Under a robot track, each M16 levelling screw ends in a flat tip about 12.8 mm across and presses on the hall floor with up to 6 kN; the concrete should see no more than 10 MPa. Something must stand between the two, centred on the screw and held from wandering by the two floor anchors, which pass 55 mm to either side of it through 22 mm holes in the member above. There is 25 mm between floor and member at the middle setting, of which 12 mm must stay free for levelling, and 840 pieces are needed a year.

The bare screw tip has 129 mm² and would press on the concrete with 47 MPa. A steel plate spreads that. If the load fans out at 45° through 10 mm, it reaches the floor over a circle of 33 mm, or 7 MPa; a 5 mm plate would leave about 15 MPa, which is too much. Ten millimetres also leaves 15 mm for levelling.

I make it 180 x 90 mm, so that 24 mm of steel remains beyond each anchor hole. The holes are 22 mm like those above, so the anchors can be drilled through both. The piece is flat with 8 mm corners and needs nothing but laser cutting from S235.

CAD program (build123d, mm):

```python
"""Floor plate."""

import math
from typing import NamedTuple
from build123d import *

EDGE_BREAK = 0.3  # of cut edges that a hand meets


def grid(us, vs, centre=(0, 0)):
    return [(centre[0] + u, centre[1] + v) for v in vs for u in us]


def both(size):
    return -size, size


class Sheet(NamedTuple):
    """A laser-cut piece: its base lies on z = 0; the inner radius of its bends is the thickness times bend."""
    t: float
    corners: list
    holes: list = []
    windows: list = []
    flanges: list = []
    bend: float = 1


def rect(u0, u1, v0, v1, r=0):
    return [(u0, v0, r), (u1, v0, r), (u1, v1, r), (u0, v1, r)]


def sized(spots, d):
    return [(*spot, d) for spot in spots]


ANCHORS = both(55)
ANCHOR_HOLE = 22
FLOOR_PLATE = Sheet(10, rect(-90, 90, -45, 45, 8), sized(grid(ANCHORS, [0]), ANCHOR_HOLE))


def outline(corners):
    """A closed wire in the XY plane through corners (x, y) or (x, y, radius)."""
    at, ends = [Vector(*c[:2]) for c in corners], []
    for k, corner in enumerate(corners):
        a, b = (at[k - 1] - at[k]).normalized(), (at[(k + 1) % len(at)] - at[k]).normalized()
        r, half = corner[2] if len(corner) > 2 else 0, math.radians(a.get_angle(b)) / 2
        ends.append((at[k] + a * r / math.tan(half), at[k] + (a + b).normalized() * (r / math.sin(half) - r) if r else None, at[k] + b * r / math.tan(half)))
    edges = []
    for (start, middle, end), following in zip(ends, ends[1:] + ends[:1]):
        edges += [Edge.make_three_point_arc(start, middle, end)] if middle is not None else []
        edges.append(Edge.make_line(end, following[0]))
    return Wire(edges)


def machine(*features):
    """Cuts holes, seats and pockets from the part that is being built."""
    for feature in features:
        add(feature.tools(), mode=Mode.SUBTRACT)


def pierced(corners, holes=(), windows=()):
    return Face(outline(corners), [Wire.make_circle(d / 2, Plane.XY.shift_origin((x, y, 0))) for x, y, d in holes] + [outline(w) for w in windows])


def flange_plane(sheet, flange):
    """The outer face of a flange where its bend ends: x runs along the bend, y back toward it, z into the sheet."""
    start, end = Vector(*flange.start), Vector(*flange.end)
    hinge = Axis(start + Vector(0, 0, sheet.t * (1 + sheet.bend)), start - end)
    along = (end - start).normalized()
    turn = lambda v: hinge.position + (v - hinge.position).rotate(hinge, flange.angle)
    return Plane(turn(start), x_dir=along, z_dir=turn(start + Vector(0, 0, 1)) - turn(start)), hinge


def flange_face(flange):
    flipped = lambda corners: [(c[0], -c[1], *c[2:]) for c in corners]
    return pierced(flipped(flange.corners), flipped(flange.holes), [flipped(window) for window in flange.windows])


def cut_edges(part, sheet):
    """The edges where a sheet's outline meets its two skins."""
    planes = [Plane.XY, *(flange_plane(sheet, flange)[0] for flange in sheet.flanges)]
    flats = [face for face in part.faces().filter_by(GeomType.PLANE)
             if any(all(abs(plane.to_local_coords(Vector(corner)).Z - z) < 1e-4 for corner in face.vertices()) for plane in planes for z in (0, sheet.t))]
    rims = [edge for face in flats for edge in face.outer_wire().edges()]
    bends = [face for face in part.faces() if face.geom_type != GeomType.PLANE and any(edge in rims for edge in face.edges().filter_by(GeomType.LINE))]
    rims += [edge for face in bends for edge in face.edges()]
    return [edge for edge in rims if rims.count(edge) == 1]


def sheet_piece(sheet, *cuts, broken=False):
    with BuildPart() as piece:
        extrude(pierced(sheet.corners, sheet.holes, sheet.windows), sheet.t, dir=(0, 0, 1))
        for flange in sheet.flanges:
            plane, hinge = flange_plane(sheet, flange)
            edge = Face(Wire.make_polygon([(*flange.start, 0), (*flange.end, 0), (*flange.end, sheet.t), (*flange.start, sheet.t)]))
            revolve(edge, hinge, flange.angle)
            extrude(flange_face(flange).moved(Location(plane)), sheet.t, dir=plane.z_dir)
        if broken:
            chamfer(cut_edges(piece.part, sheet), EDGE_BREAK)
        machine(*cuts)
    return piece.part


result = sheet_piece(FLOOR_PLATE)
```
